In a hand winch, this wheel keeps the wound load from running back. It turns freely on a 15.95 mm journal and is clamped between two friction discs of 34 mm outside diameter whenever the load pulls. A 5 mm thick steel pawl, pivoted 54 mm from the shaft's axis, catches it; the pawl's nose reaches in to 20.1 mm from that axis. The shaft carries 4.8 N m. The rope may slip back by no more than 4 mm before the pawl holds, and it moves up to 0.12 mm per degree of this shaft. Grit gets in, and the pawl clicks over the teeth on every wind. Yearly need: 120.

Slip sets the number of teeth. Sixteen teeth are 22.5° apart, so the rope drops back 22.5 × 0.12 = 2.7 mm at most.

The tooth roots lie at 20 mm radius, just inside the pawl's nose and outside the 17 mm radius of the friction discs, which therefore rub on a full flat ring. The tips are at 24 mm. The holding faces are radial and the backs are straight ramps that lift the pawl. At 22 mm the tooth force is 4.8 / 0.022 = 218 N, or 11 MPa over a face 4 mm high and 5 mm thick.

Strength is easy, so wear decides the material: C45, laser-cut from 5 mm plate and hardened. The 16 mm bore is ground after hardening so that it still runs freely on the journal.

CAD program (build123d, mm):

```python
"""Ratchet. Its steep faces look clockwise, seen from +Z."""

import math
from build123d import *

JOURNAL = 16
RATCHET = (20, 24)
RATCHET_TEETH = 16
RATCHET_T = 5


def sin(degrees):
    return math.sin(math.radians(degrees))


def cos(degrees):
    return math.cos(math.radians(degrees))


def polar(radius, degrees, about=(0, 0)):
    return about[0] + radius * cos(degrees), about[1] + radius * sin(degrees)


with BuildPart() as ratchet:
    with BuildSketch():
        Polygon(*[polar(r, 360 * k / RATCHET_TEETH) for k in range(RATCHET_TEETH) for r in RATCHET], align=None)
    extrude(amount=RATCHET_T)
    Hole(JOURNAL / 2)

result = ratchet.part
```
